- Final gear of a small robot joint. It sits on the output shaft and carries its full torque: 5.9 N m starting and holding, 0.8 N m running, at 20 rpm.
- Mates with a hardened pinion: 12 teeth, module 0.6, 20°, profile shift +0.4, face 7 mm, axis 12.9 mm away. Ratio 31:12.
- Shaft seat: a straight knurl, 6.58 mm over the crests, ending at an 8 mm collar level with the pinion's upper face.
- Below it lies a steel shim, 12 mm across, 0.1 mm under the pinion's lower face. The gear rests on it when the shaft is pushed down.
- Another wheel turns 0.4 mm above the pinion's upper face.
- EP grease; 5,000 a year.

The ratio gives 31 teeth, and a shift of -0.4 balances the pinion's, so 12.9 mm remains the standard centre distance. The tip diameter is 19.3 mm.

At the peak the teeth carry 5.9 N m / 9.3 mm = 634 N. Over a 7 mm face that means about 2,000 MPa of contact pressure, which rules out soft steel and brass. The gear is 16MnCr5, turned, hobbed and case-hardened.

It is a plain disc, 7 mm thick, without a hub. A hub above would run into the shaft's collar, and the flat underside serves as the thrust face on the shim.

The bore is ground to 6.5 mm for 0.08 mm of grip on the knurl, with 0.2 mm chamfers to lead it on. Each tooth is thinned by 0.025 mm for running clearance.

CAD program (CadQuery, mm):

```python
"""Output gear."""

from math import acos, cos, pi, radians, sin, tan
import cadquery as cq

BREAK = 0.2

# An involute gear; the shift is in modules.
PRESSURE_ANGLE, BACKLASH, SHIFT = 20, 0.025, 0.4
teeth, module, shift, width = 31, 0.6, -SHIFT, 7
OUTPUT_BORE = 6.5

pitch_r = teeth * module / 2
tip_r = pitch_r + module * (1 + shift)
root_r = tip_r - 2.25 * module


def polar(radius, angle):
    return radius * cos(angle), radius * sin(angle)


def tooth_outline():
    """Involute teeth with rounded roots; one tooth is centred on +X."""
    alpha, step = radians(PRESSURE_ANGLE), 2 * pi / teeth
    base_r, foot_r = pitch_r * cos(alpha), root_r + 0.3 * module
    thickness = pi * pitch_r / teeth + 2 * shift * module * tan(alpha) - BACKLASH

    def half_angle(radius):
        roll = acos(min(base_r / radius, 1))
        return thickness / 2 / pitch_r + tan(alpha) - alpha - tan(roll) + roll

    radii = [foot_r + (tip_r - foot_r) * k / 5 for k in range(6)]
    outline = cq.Workplane("XY").moveTo(*polar(foot_r, -half_angle(foot_r)))
    for centre in (k * step for k in range(teeth)):
        rising = [polar(r, centre - half_angle(r)) for r in radii]
        falling = [polar(r, centre + half_angle(r)) for r in reversed(radii)]
        outline = (
            outline
            .spline(rising[1:], includeCurrent=True)
            .threePointArc(polar(tip_r, centre), falling[0])
            .spline(falling[1:], includeCurrent=True)
            .threePointArc(polar(root_r, centre + step / 2), polar(foot_r, centre + step - half_angle(foot_r)))
        )
    return outline.close()


result = (
    tooth_outline()
    .extrude(width)
    .faces(">Z").workplane(origin=(0, 0, 0))
    .hole(OUTPUT_BORE)
    # both mouths of the bore
    .edges(cq.selectors.BoxSelector((-1, -1, -1), (1, 1, width + 1)))
    .chamfer(BREAK)
)
```
